Twelve countersunk screws sit in a ring round each large link joint of our robot arm. They look untidy and collect dirt, so they need a cover that a fitter can put on after the links are joined, and take off again without damage.

The screws lie in a recess of Ø103, 14.5 mm wide, with their heads 0.3 mm below its surface. The neighbouring surface is Ø104, and the cover should end flush with it. One side of the recess is a shoulder; the other is open toward the next link, which at some joints turns only 0.5 mm away. The cover must not creep out that way. It carries no load and seals nothing, but it meets water jets, cleaning agents and hands. We use 1,200 a year.

Because the links are already joined, the cover can't slide on from an end. It has to open, pass round the arm and close again by itself. That calls for a split ring of spring material, and 301 spring strip also stands up to cleaning without a coating.

The strip is 0.5 mm thick, which fills the step from Ø103 to Ø104. Thin strip also bends easily: even where it is rolled tightest, to Ø90 inside (see below), and pulled out straight, it would strain only 0.25 / 45.25 = 0.55 % at its surface, and passing it round the joint takes much less.

It is 14.2 mm wide, so it covers the screw heads and has 0.15 mm free at each side when centred. Only its spring grip keeps it from creeping toward the open side, which is to be tested. Rolled to Ø103 inside all round, the same as the recess, it would have no grip at all. So it is rolled to a tighter free shape: Ø103 inside at the ends, tightening smoothly to Ø90 opposite the split, like a piston ring, with the ends overlapping. A CNC roller can do this. One even radius won't do: rolled to Ø95 all round, the band would bow about 0.45 mm out of the recess near each end, and no longer be flush. Sprung into the recess, the tightening band takes the round shape that the model shows. Opposite the split it is then bent with 79 N mm, so it presses with about π × 79 / 51.75 = 4.8 N in all. The split is 2°, or about 1.8 mm, enough for a thin tool to lift an end. Laser cutting and rolling need no tooling of their own for this shape.

The model, in FreeCAD:

```python
"""Large band."""

import FreeCAD as App
import Part
from FreeCAD import Vector

SEAM = 0.5  # gap between two links
BAND_THICK, BAND_SPLIT = 0.5, 2  # the split, in degrees

neck = 52  # radius of the link that takes the output
band = 15

band_seat = neck - BAND_THICK
band_width = band - SEAM - 0.3

outside = Part.makeCylinder(neck, band_width, Vector(0, 0, 0), Vector(0, 0, 1), 360 - BAND_SPLIT)
inside = Part.makeCylinder(band_seat, band_width)

# Shown as sprung into its recess. It is rolled to 103 inside at the ends, tightening to 90 opposite the split:
# from end to middle, the curvature grows with 1 - cos of the angle from the split.
result = outside.cut(inside)
Part.show(result)
```
